One corner post of a wheeled cleanroom rack also hides a 4 mm lamp lead. Heights count from its foot. A castor plug, 22.2 mm square, enters the foot from below; the top panel lies on the post at 1,390.2. Shelf rails 25 mm wide are welded to it, and its faces must be flush with them. The lead enters at the front at 1,218. It leaves at the back, below the lowest shelf rail, whose underside is at 300, and above a guide rail that ends at 215. Both openings take a grommet for a 10 mm hole. The post carries 700 N, and the castor's contact lies 35 mm off its axis. Fifty a year are wanted.

A hollow post that is flush with 25 mm rails and takes a 22.2 mm plug is a 25 mm square tube with a 1.2 mm wall: its bore is 22.6. I use polished 304, which can be welded to the rails and wiped down without paint.

The castor's offset loads it more than the weight does. The moment is 700 N × 35 mm = 24.5 Nm, or 28 MPa, and the direct load adds 6. The wall is ample and gives the weld something to hold.

The tube is sawn to 1,390.2 mm, and two 10 mm holes are drilled, each through one wall only. One is in the front at 1,218. The other is in the back at 281, where its grommet clears both rails. Between them the lead simply hangs inside.

The model, in CadQuery:

```python
"""Wired post. x runs down the post; the lead goes in at the front and comes out at the back.

The origin lies at the middle of the post's length. The heights among the constants count from the floor, 109 below the post's foot.
"""

import cadquery as cq

RACK_W = 620
TUBE = 25
TUBE_WALL = 1.2
TUBE_R = 2
PANEL_T = 0.8
SHELF_PITCH = 355
SHELVES = [435 + k * SHELF_PITCH for k in range(4)]
LEG_X = (RACK_W - TUBE) / 2
LEG_Z = 109
POST_L = SHELVES[-1] - PANEL_T - LEG_Z
POST_MID = LEG_Z + POST_L / 2
BOX_AT = (263, 1397)
BOX_LEAD, POST_HOLE_D, LEAD_OUT_Z = (LEG_X - BOX_AT[0], -70), 10, 390  # the lamp's lead runs down inside the post
LEAD_IN_Z = BOX_AT[1] + BOX_LEAD[1]


def tube(length, size=(TUBE, TUBE), wall=TUBE_WALL):
    """Box tube along x, about its middle."""
    outer = cq.Workplane("XY").box(length, *size).edges("|X").fillet(TUBE_R)
    bore = (
        cq.Workplane("XY")
        .box(length, *[v - 2 * wall for v in size])
        .edges("|X")
        .fillet(TUBE_R - wall)
    )
    return outer.cut(bore)


lead_in = cq.Workplane("XZ").moveTo(POST_MID - LEAD_IN_Z, 0).circle(POST_HOLE_D / 2).extrude(TUBE)
lead_out = cq.Workplane("XZ").moveTo(POST_MID - LEAD_OUT_Z, 0).circle(POST_HOLE_D / 2).extrude(-TUBE)

result = tube(POST_L).cut(lead_in).cut(lead_out)
```
